A hand key turns this ring inside a welding chuck, and the ring moves three jaws in or out together. Depths are measured behind the chuck's face.

1. It turns on a 690 mm hub, in an 852 mm cavity. Six bronze pads in front end at 18.4 mm depth. A bronze washer behind, 691 to 756 mm diameter, begins at 47 mm.
2. Jaw teeth: 15 mm pitch, 7.4 mm wide, 42 mm long, from 18 to 25 mm depth, with 1 mm root radii. Jaws sit 120° apart, and their teeth are offset by 5 mm in turn. Three teeth of each must bear, between about 355 and 415 mm radius.
3. Two opposite radial pinions: 14 teeth, module 4, 20°, profile shift +0.3, axes at 70 mm depth, teeth from 390 to 420 mm radius. One key turn moves each jaw 1 mm.
4. About 6 kN m of torque. Each jaw pushes with up to 43 kN, swinging once a turn.
5. Grease must reach the washer. 30 a year.

One key turn for 1 mm at 15 mm pitch means 15 to 1, so the back carries 15 × 14 = 210 bevel teeth.

A ring of this size would distort in a quench, and the spiral would then need grinding. I take wear plate that is sold at 450 HB, flame cut it, and mill everything in the hard state, the spiral last. Bore and faces are ground. The bore is 690.3 mm, so the clamped jaws can centre the ring within 0.15 mm of the hub.

The spiral is built from 28 arcs of 60°, which is easy to mill. Its ridge is 7.2 mm wide and 7 mm high, and the grooves are 7.8 mm for the 7.4 mm teeth. Roots have a 1 mm radius against the swinging load, and the tips are chamfered 0.7 mm to clear the jaws' own roots.

Six holes run from the first groove to the back. They pass grease to the washer, and their M8 threads serve to lift the ring.

The part in CadQuery (millimetres):

```python
"""Scroll."""

from math import cos, pi, radians, sin, tan
import cadquery as cq

PINIONS = (90, 270)
EDGE = 1  # chamfer of outer edges and lead-ins
HUB_R = 345
SCREWS = {6: (1, 6.6, 11, 10, 5), 8: (1.25, 9, 14, 13, 6), 12: (1.75, 13.5, 20, 18, 10), 16: (2, 17.5, 26, 24, 14)}
PITCH, RIDGE_W = 15, 7.2
ROOT_R, TIP_CHAMFER = 1, 0.7  # of the spiral's ridge and the jaws' teeth alike: round roots bear the load that swings once a turn, and the tips clear them
SPIRAL_FROM, SPIRAL_R, SPIRAL_ARCS = 240, 351.25, 28  # arcs of 60 degrees about the corners of a hexagon
SCROLL_R, SCROLL_BORE_R = 425, HUB_R + 0.15  # the full clamping force draws the ring in by this play between the jaws, and so centres it on the hub
RIDGE_Z, FLOOR_Z, LAND_Z = -18.5, -25.5, -46.9
LAND_R, RELIEF_Z, SKIRT_Z = 378, -37, -34.5
WEEP_TAP, WEEP_ANGLES = 14, range(30, 360, 60)  # grease passes from the spiral to the thrust washer; tapped M8 from behind, to lift the scroll by
MODULE, PINION_TEETH, WHEEL_TEETH, PRESSURE_ANGLE, SHIFT = 4, 14, 210, 20, 0.3
FACE_WIDTH, BACKLASH = 30, 0.36
WHEEL_R, PINION_R = MODULE * WHEEL_TEETH / 2, MODULE * PINION_TEETH / 2
TOE_R = WHEEL_R - FACE_WIDTH
PINION_Z = -70
WHEEL_TIP, WHEEL_ROOT_R = PINION_R - MODULE * (1 - SHIFT), 1.5  # heights on the wheel count from the pinion's axis
WHEEL_VEE = PINION_R + SHIFT * MODULE + (pi * MODULE + BACKLASH) / 4 / tan(radians(PRESSURE_ANGLE))  # where the flanks of a gap would meet


def polar(r, angle):
    return r * cos(radians(angle)), r * sin(radians(angle))


def tapped(places, d, depth, drilled=None):
    """A thread at each of the places, in a tap hole as deep as `drilled` says, or else 3 pitches deeper than the thread."""
    pitch = SCREWS[d][0]
    thread = places.circle(d / 2).extrude(depth)
    return thread.union(places.circle((d - pitch) / 2).extrude(drilled or depth + 3 * pitch, combine=False))


def ring(points):
    return cq.Workplane("XZ").polyline(points).close().revolve(360, (0, 0, 0), (0, 1, 0))


def spiral(offset=0):
    """Centre, radius and first angle of each arc of the spiral's middle line, or of a line beside it."""
    return [(polar(PITCH / 6, a + 120), SPIRAL_R + k * PITCH / 6 + offset, a) for k in range(SPIRAL_ARCS) for a in [SPIRAL_FROM + 60 * k]]


def on_arc(arc, angle):
    (x, y), r, first = arc
    dx, dy = polar(r, first + angle)
    return x + dx, y + dy


def weep_holes():
    """In the middle of the spiral's first groove."""
    arcs = spiral(PITCH / 2)
    return [on_arc(arcs[(a - SPIRAL_FROM) % 360 // 60], 30) for a in WEEP_ANGLES]


toe = TOE_R / WHEEL_R
scroll = ring([(SCROLL_BORE_R, FLOOR_Z), (SCROLL_R, FLOOR_Z), (SCROLL_R, SKIRT_Z), (WHEEL_R, SKIRT_Z), (WHEEL_R, PINION_Z + WHEEL_TIP), (TOE_R, PINION_Z + WHEEL_TIP * toe),
               (TOE_R, RELIEF_Z), (LAND_R, RELIEF_Z), (LAND_R, LAND_Z), (SCROLL_BORE_R + EDGE, LAND_Z), (SCROLL_BORE_R, LAND_Z + EDGE)])

# The spiral ridge; its round ends catch the first tooth of a jaw that is wound in
inner, outer = spiral(-RIDGE_W / 2), spiral(RIDGE_W / 2)
ridge = cq.Workplane("XY", origin=(0, 0, FLOOR_Z)).moveTo(*on_arc(inner[0], 0))
for arc in inner:
    ridge = ridge.threePointArc(on_arc(arc, 30), on_arc(arc, 60))
ridge = ridge.tangentArcPoint(on_arc(outer[-1], 60), relative=False)
for arc in reversed(outer):
    ridge = ridge.threePointArc(on_arc(arc, 30), on_arc(arc, 0))
ridge = ridge.tangentArcPoint(on_arc(inner[0], 0), relative=False).close().extrude(RIDGE_Z - FLOOR_Z)

scroll = scroll.union(ridge)
# The root of the ridge, without the full circles of the bore and the rim
scroll = scroll.edges().filter(lambda e: abs(e.Center().z - FLOOR_Z) < 1e-4 and not e.IsClosed()).fillet(ROOT_R)
scroll = scroll.edges(">Z").chamfer(TIP_CHAMFER)

# Lead-in of the bore, which trims the root where the ridge starts
scroll = scroll.cut(ring([(SCROLL_BORE_R, FLOOR_Z - EDGE), (SCROLL_BORE_R + EDGE, FLOOR_Z), (SCROLL_BORE_R + EDGE, RIDGE_Z), (SCROLL_BORE_R, RIDGE_Z)]))

weeps = cq.Workplane("XY", origin=(0, 0, LAND_Z)).pushPoints(weep_holes())
scroll = scroll.cut(tapped(weeps, 8, WEEP_TAP, RIDGE_Z - LAND_Z))

# Bevel teeth: both flanks of a gap run to the point where the two axes meet
depth = WHEEL_VEE - WHEEL_TIP + EDGE
half_width = depth * tan(radians(PRESSURE_ANGLE))
vee = (
    cq.Sketch()
    .polygon([(0, 0), (-half_width, -depth), (half_width, -depth), (0, 0)])
    .vertices(">Y")
    .fillet(WHEEL_ROOT_R)
    .reset()
)
gap = (
    cq.Workplane(cq.Plane(origin=(WHEEL_R, 0, PINION_Z + WHEEL_VEE), xDir=(0, 1, 0), normal=(WHEEL_R, 0, WHEEL_VEE)))
    .placeSketch(vee)
    .extrude(-FACE_WIDTH - 3 * EDGE)
    .val()
)
gaps = cq.Workplane("XY").polarArray(0, PINIONS[0], 360, WHEEL_TEETH).eachpoint(lambda loc: gap.moved(loc))
scroll = scroll.cut(gaps)

result = scroll
```
